A transport drone carries its satellite receiver on a short mast. This part stands the mast on the hub's top plate.

Heights are from the plate's upper face.
- Plate: aluminium, 2 mm thick, with one 12.2 mm hole. Both faces can be reached during assembly.
- Mast: upright tube, 8 mm outside and 5 mm inside, its lower end 3 mm up.
- The receiver's lead runs down the mast in a 4.8 mm sleeve and must pass into the hub.
- Load: a 30 N knock from the side, 140 mm up.
- Outdoors, light rain.
- 150 a year.

Everything here is round about one axis, so the foot is turned from 6061 bar and anodised.

A 26 mm flange, 3 mm thick, spreads the mast's tilt over the thin plate. Below it an M12 × 1 stud passes the hole. It is 11 mm long: 2 mm of plate, 6 mm for a thin nut, and 3 mm to spare. A relief under the flange lets the thread end cleanly and the flange sit flat.

Above, an 8.1 mm socket 17 mm deep takes the mast with room for adhesive. Its wall is just under 2 mm. A 5 mm hole goes on through the stud for the sleeved lead, and the step between the two bores stops the mast at the right height.

The knock gives 4.2 N·m. At the relief, 10.6 mm outside and 5 mm inside, that is about 38 MPa, far below yield. A 1 mm radius blends the neck into the flange.

The part in CadQuery (millimetres):

```python
"""Mast foot."""

import cadquery as cq

LEAD_IN = 0.4
MAST_BORE = 8.1
MAST_WAY = 5
MAST_BOSS = 12
FOOT_D, FOOT_T, FOOT_H, FOOT_STUD = 26, 3, 20, 11

r, c = MAST_BOSS / 2, LEAD_IN
foot = (
    cq.Workplane("XZ")
    .moveTo(0, -FOOT_STUD)
    .lineTo(r - 0.7, -FOOT_STUD)
    .lineTo(r, 0.7 - FOOT_STUD)
    .lineTo(r, -2)
    .lineTo(r - 0.7, -2)
    .lineTo(r - 0.7, 0)
    .lineTo(FOOT_D / 2, 0)
    .lineTo(FOOT_D / 2, FOOT_T - c)
    .lineTo(FOOT_D / 2 - c, FOOT_T)
    .lineTo(r + 1, FOOT_T)
    .tangentArcPoint((r, FOOT_T + 1), relative=False)
    .lineTo(r, FOOT_H - c)
    .lineTo(r - c, FOOT_H)
    .lineTo(0, FOOT_H)
    .close()
    .revolve(360, (0, 0), (0, 1))
    .faces(">Z")
    .workplane()
    .cboreHole(MAST_WAY, MAST_BORE, FOOT_H - FOOT_T)
)

result = foot
```
